A blower shroud slides over the rear of a motor from behind. Its top is cut open so that it can pass the connectors. This part closes the rear of that opening, where cooling air would escape before it reaches the motor's ribs.

- Datum: the shroud's front edge and its centre line.
- Opening: 128 mm wide, from 0 to 144 mm. The motor's ribs end at 96 mm.
- A capped socket, 27.4 mm in diameter, crosses the top at 127 mm, 47 mm to the far side, leaning 25° further outwards. It is already in place and stays reachable.
- Two M4 threads in the shroud at 152 mm, 61 mm either side.
- A raised seam on the shroud starts at 160 mm.
- Load: air pressure and a careless hand.
- 3,000 a year; no press tool.

Flat sheet is enough: 1.5 mm DC01, laser-cut and powder-coated, with no bends.

It runs from 100 to 159 mm, so it starts 4 mm behind the ribs' end and stops 1 mm short of the seam. Apart from those 4 mm, everything ahead of it lies over the motor. At 136 mm wide it laps the opening by 4 mm on each side, and by 15 mm at the rear, where both screws sit.

A plate that ran on to 160 mm would have no gap to the seam. Powder of about 0.08 mm on both edges takes 0.16 mm, and the coated 4.5 mm holes let the plate shift by only about 0.17 mm, so cutting tolerance could make it foul the seam. The 1 mm gap leaves 0.84 mm after powder, which is ample for laser-cut edges.

The socket leans outwards, so a plate with a closed hole couldn't drop straight over it. A corner is cut away instead, 43 mm long and from 29 mm off centre out to the edge. The plate then goes on from above with the socket and cap in place, clearing the cap by about 2 mm.

The price is a gap of roughly 9 cm² beside the socket, through which some air is lost. All outline corners are rounded to 3 mm for hands.

The model, in CadQuery:

```python
"""Cover plate. x = 0 is its front edge, 100 mm behind the shroud's; x runs to the rear, y to the far side, z up."""

import cadquery as cq

CLEAR = {3: 3.4, 4: 4.5, 5: 5.5, 8: 9, 12: 14}
SHEET_T = 1.5
TOP_FROM, TOP_L, TOP_W = 100, 59, 136  # ends 1 mm short of the shroud's seam, for powder and cutting tolerance
TOP_NOTCH_X, TOP_NOTCH_L, TOP_R = 29, 43, 3
TOP_SCREW, TOP_SCREW_X, TOP_SCREW_Z = 4, 61, 152

TOP_SCREWS = [(TOP_SCREW_Z - TOP_FROM, side * TOP_SCREW_X) for side in (-1, 1)]

half = TOP_W / 2
outline = [(0, -half), (TOP_L, -half), (TOP_L, half), (TOP_NOTCH_L, half), (TOP_NOTCH_L, TOP_NOTCH_X), (0, TOP_NOTCH_X)]
plate = (
    cq.Workplane("XY")
    .polyline(outline)
    .close()
    .extrude(SHEET_T)
    .edges("|Z")
    .fillet(TOP_R)
    .faces(">Z")
    .workplane(origin=(0, 0, SHEET_T))
    .pushPoints(TOP_SCREWS)
    .hole(CLEAR[TOP_SCREW])
)

result = plate
```
